Between a palletizer's wrist reducer and its gripper, this part centres, clocks and carries the tool. On the wrist's axis the reducer offers a 39.96 mm pilot 5 mm long, six M10 threads on 90 mm starting at 0° and an 8 mm hole 45 mm out at 90°; the gripper below has a 63 mm bore, six screws M10 on 125 mm starting at 30°, reaching 15 mm in, and an 8 mm hole 62.5 mm out at 0°. The gripper's face must hang at least 40 mm below the reducer's, or its guide rods strike the forearm; the tool weighs 120 kg with its bag and is turned with up to 460 N m, on 60 machines a year.

Two patterns share one axis, so the part is turned from 6061 bar. Aluminium keeps weight off the end of the arm.

It is 180 mm across and 46 mm thick, 6 mm more than the rods need. A 40 mm bore takes the reducer's pilot; a 62.96 mm spigot, 5 mm long, enters the gripper.

The six upper screws come from below and sink 16 mm into 18 mm counterbores, clear of the gripper's plate. The lower six find M10 threads 28 mm deep, so 15 mm of screw has full grip in aluminium.

A 7.98 mm through hole in each pattern takes a pressed pin, which can be driven out again. The pins only clock. Friction carries the torque: at 20 kN a screw, 6 × 20 × 0.15 × 45 = 810 N m against 460.

CAD program (CadQuery, mm):

```python
"""Tool flange."""

import math
import cadquery as cq

CLEAR = {4: 4.5, 5: 5.5, 6: 6.6, 8: 9, 10: 11, 12: 13.5, 16: 17.5}  # ISO 273, medium
PLAY, LEAD_IN = 0.04, 0.5


class DOWEL:  # a diamond pin beside each flange's pilot
    seat = 7.98


class WRIST:  # RV-40E
    spigot, circle, screw = 40, 90, 10


class REDUCER:
    spigot = 5


class TOOL:  # the bolt circle of ISO 9409-1-125-6-M10, with a pilot of its own
    d, t, spigot, circle, counterbore, sink = 180, 46, 63, 125, 18, 16


def polar(r, angle):
    return r * math.cos(math.radians(angle)), r * math.sin(math.radians(angle))


def circle_of(d, count, start=0):
    return [polar(d / 2, start + 360 * k / count) for k in range(count)]


TOOL_PROFILE = [(WRIST.spigot, -REDUCER.spigot), (TOOL.spigot - PLAY - 2 * LEAD_IN, -REDUCER.spigot), (TOOL.spigot - PLAY, LEAD_IN - REDUCER.spigot), (TOOL.spigot - PLAY, 0),
                (TOOL.d - 2, 0), (TOOL.d, 1), (TOOL.d, TOOL.t - 1), (TOOL.d - 2, TOOL.t), (WRIST.spigot + 2 * LEAD_IN, TOOL.t), (WRIST.spigot, TOOL.t - LEAD_IN)]
TOOL_SCREWS = circle_of(TOOL.circle, 6, 30)
TOOL_DOWELS = [(TOOL.circle / 2, 0), (0, WRIST.circle / 2)]

result = (
    cq.Workplane("XZ")
    .polyline([(d / 2, z) for d, z in TOOL_PROFILE])
    .close()
    .revolve(360, (0, 0, 0), (0, 1, 0))
    .copyWorkplane(cq.Workplane("XY"))
    .pushPoints(circle_of(WRIST.circle, 6))
    .circle(CLEAR[WRIST.screw] / 2)
    .cutBlind(TOOL.t)
    .pushPoints(circle_of(WRIST.circle, 6))
    .circle(TOOL.counterbore / 2)
    .cutBlind(TOOL.sink)
    .pushPoints(TOOL_SCREWS)
    .circle(10 / 2)
    .cutBlind(28)
    .pushPoints(TOOL_DOWELS)
    .circle(DOWEL.seat / 2)
    .cutBlind(TOOL.t)
)
```
